The upper run of a small indoor robot's track rides on a free roller, and this part holds the roller's M4 axle screw at the edge of the robot's flat top. Take z = 0 on that top, y = 0 flush with the side wall below it and positive outboard, and x = 0 under the axle: the axle runs along y at z = 9, a 7 mm spacer tube is clamped against this part at y = 0 with a lock nut 7 mm across flats behind it, the top has 3.4 mm holes for M3 screws at x = ±8, y = −14.5 and is flat only inboard of y = −4, and a circuit board overhangs inboard of y = −11 at z = 10. Reversing against a jammed track loads the roller with 20 N downward, 30 mm outboard of y = 0; 4,000 are needed a year.

An axle standing off the edge of a flat top asks for an angle: a foot under the board's edge and an upright flush with the wall. One bend in 2 mm 5052 sheet gives both, with no tool to pay for.

The foot lies flat from y = −19 to −4, where the top is flat too. The upright is 28 mm wide and ends at z = 15. The roller's 20 N × 30 mm = 0.6 N m bends it; across the 4.5 mm axle hole that is 600 / 15.7 = 38 MPa, far below the sheet's yield of about 190.

The bend ends at z = 4 and the lock nut's corners reach down to z = 5, so the nut seats on flat metal. The axle hole begins only 2.75 mm above the bend, so it is drilled after folding to stay round. The M3 heads end at z = 4.4, well under the board.

The part in build123d (millimetres):

```python
"""Roller bracket."""

from functools import cache
from build123d import *

SHEET = 2
M3_HOLE = 3.4
M4_HOLE = 4.5
HULL_TOP, HULL_HALF = 79, 65
ROLLER = (-26, 88)
STAND_WIDTH, STAND_TOP, STAND_FOOT, STAND_SCREW = 28, 94, 19, (8, 50.5)  # bracket for the top roller


def side_plane(y):
    """A plane across y on which a sketch's coordinates are x and z; it faces -y."""
    return Plane.XZ.offset(-y)


def fold(plane, a, b, angle, thick):
    """The bend along the edge a-b of a sheet that lies on plane, left of that edge; a positive angle folds it up.
    Gives the bend and the flange's plane, whose y leads away from the bend's middle."""
    a, b = plane.from_local_coords(a), plane.from_local_coords(b)
    edge = Plane((a + b) / 2, a - b, plane.z_dir)
    hinge = Axis(edge.origin + edge.z_dir * (2 * thick if angle > 0 else -thick), edge.x_dir * (1 if angle > 0 else -1))
    cut = Face(Wire.make_polygon([a, b, b + plane.z_dir * thick, a + plane.z_dir * thick]))
    turned = lambda v: v.rotate(Axis((0, 0, 0), hinge.direction), abs(angle))
    return Solid.revolve(cut, abs(angle), hinge), Plane(hinge.position + turned(edge.origin - hinge.position), edge.x_dir, turned(edge.z_dir))


@cache
def make_roller_bracket():  # z = 0 on the hull's top, y = 0 flush with its wall
    heel = -2 * SHEET
    with BuildPart() as bracket:
        with BuildSketch() as foot:
            with Locations((0, heel)):
                Rectangle(STAND_WIDTH, STAND_FOOT + heel, align=(Align.CENTER, Align.MAX))
            fillet(foot.vertices().group_by(Axis.Y)[0], 4)
            with Locations(*[(i * STAND_SCREW[0], STAND_SCREW[1] - HULL_HALF) for i in (-1, 1)]):
                Circle(M3_HOLE / 2, mode=Mode.SUBTRACT)
        extrude(amount=SHEET)
        add(fold(Plane.XY, (STAND_WIDTH / 2, heel), (-STAND_WIDTH / 2, heel), 90, SHEET)[0])
        with BuildSketch(side_plane(0)) as upright:
            with Locations((0, -heel)):
                Rectangle(STAND_WIDTH, STAND_TOP - HULL_TOP + heel, align=(Align.CENTER, Align.MIN))
            fillet(upright.vertices().group_by(Axis.Y)[-1], 4)
            with Locations((0, ROLLER[1] - HULL_TOP)):
                Circle(M4_HOLE / 2, mode=Mode.SUBTRACT)
        extrude(amount=SHEET)
    return bracket.part


result = make_roller_bracket()
```
